This part is the spine of a torch lifter. It joins the lifter's three cross plates and hangs them on a carriage. Heights are from its lower end, widths from its centreline.
- Carriage: a flat face behind, with M8 threads at ±59, heights 59 and 368. The lifter is mounted from the front.
- Cross plates in front: M5 threads at ±58, heights 10, 332 and 398.
- Limit sensors: pairs of M3 screws 20 mm apart, centred at −44, height 40, and at 44, height 300.
- Sheet cover: 136 mm wide inside, M4 side screws at heights 30, 262 and 500. Its lid lies at 514, with M4 screws at ±45.
- A stalled lift forces the lowest and middle plates apart with 1,000 N, 40 mm in front of this part.
- Moving mass should be low; dust and 40 °C of warming occur.
- 200 a year.

Everything in the lifter is aligned from this plate, so it is milled flat on both faces. I use 6061-T6 to keep the carriage light: 136 × 514 × 12 mm weighs about 2.3 kg, against 6.6 kg in steel.

In a stall, 1,000 N acts 46 mm from the plate's middle. At the M8 holes 118 mm of width remain, so the bending stress is 46,000 / (118 × 12² / 6) = 16 MPa, far below what the alloy bears.

The cross plates are screwed on from behind. Their M5 heads must not touch the carriage, so they sit in counterbores 6 mm deep, with 6 mm of metal left under them. The four M8 holes are plain, because those screws go in from the front.

The width of 136 mm lets the cover's sides lie on the plate's edges. The 12 mm thickness gives those edges room for M4 threads along their middle, and the top edge takes the lid.

The model, in CadQuery:

```python
"""Lifter back, placed as in the machine: its lower end is z = 767, its centreline x = 0.

The carriage lies behind y = -320, the cross plates in front of y = -332.
"""

import cadquery as cq

BOTH = (-1, 1)
CLEAR = {5: 5.5, 8: 9}
COUNTERBORE, SUNK = {5: 10}, {5: 6}
PITCH = {4: 0.7}
PLATE_FRONT = -320
LIFTER_HALF = 68
LIFTER_BACK = -332
LIFTER_Z = (767, 1281)
LIFTER_HOLES = [(s * 59, z) for s in BOTH for z in (826, 1135)]
LIFTER_COVER_Z = (797, 1029, 1267)
LIFTER_EDGE_Y = -326
LID_HOLES = [(s * 45, LIFTER_EDGE_Y) for s in BOTH]
FOOT_Z = (767, 787)
HEAD_Z, SEAT_Z = (1087, 1111), (1160, 1170)
SHELF_HOLES = [(sum(z) / 2, s * 58) for z in (FOOT_Z, HEAD_Z, SEAT_Z) for s in BOTH]  # (z, x)
LIFT_SENSORS = [(s * 44, z) for s, z in zip(BOTH, (807, 1067))]
SENSOR_HOLES = (-10, 10)


def tapped(body, size, plane, points, depth):
    """A blind thread; its core hole runs three pitches further."""
    return (
        body.copyWorkplane(cq.Workplane(plane))
        .pushPoints(points)
        .cboreHole(size - PITCH[size], size, depth, depth + 3 * PITCH[size])
    )


t = PLATE_FRONT - LIFTER_BACK
back = (
    cq.Workplane("XY", origin=(0, LIFTER_BACK, LIFTER_Z[0]))
    .box(2 * LIFTER_HALF, t, LIFTER_Z[1] - LIFTER_Z[0], centered=(True, False, False))
    .copyWorkplane(cq.Workplane("ZX", origin=(0, PLATE_FRONT, 0)))
    .pushPoints(SHELF_HOLES)
    .cboreHole(CLEAR[5], COUNTERBORE[5], SUNK[5])
    .copyWorkplane(cq.Workplane("XZ", origin=(0, LIFTER_BACK, 0)))
    .pushPoints(LIFTER_HOLES)
    .hole(CLEAR[8])
    .pushPoints([(x + u, z) for x, z in LIFT_SENSORS for u in SENSOR_HOLES])
    .hole(3)
)
for s in BOTH:
    side = cq.Plane(origin=(s * LIFTER_HALF, LIFTER_EDGE_Y, 0), xDir=(0, 0, 1), normal=(s, 0, 0))
    back = tapped(back, 4, side, [(z, 0) for z in LIFTER_COVER_Z], 8)
back = tapped(back, 4, cq.Plane.named("XY", origin=(0, 0, LIFTER_Z[1])), LID_HOLES, 9)

result = back
```
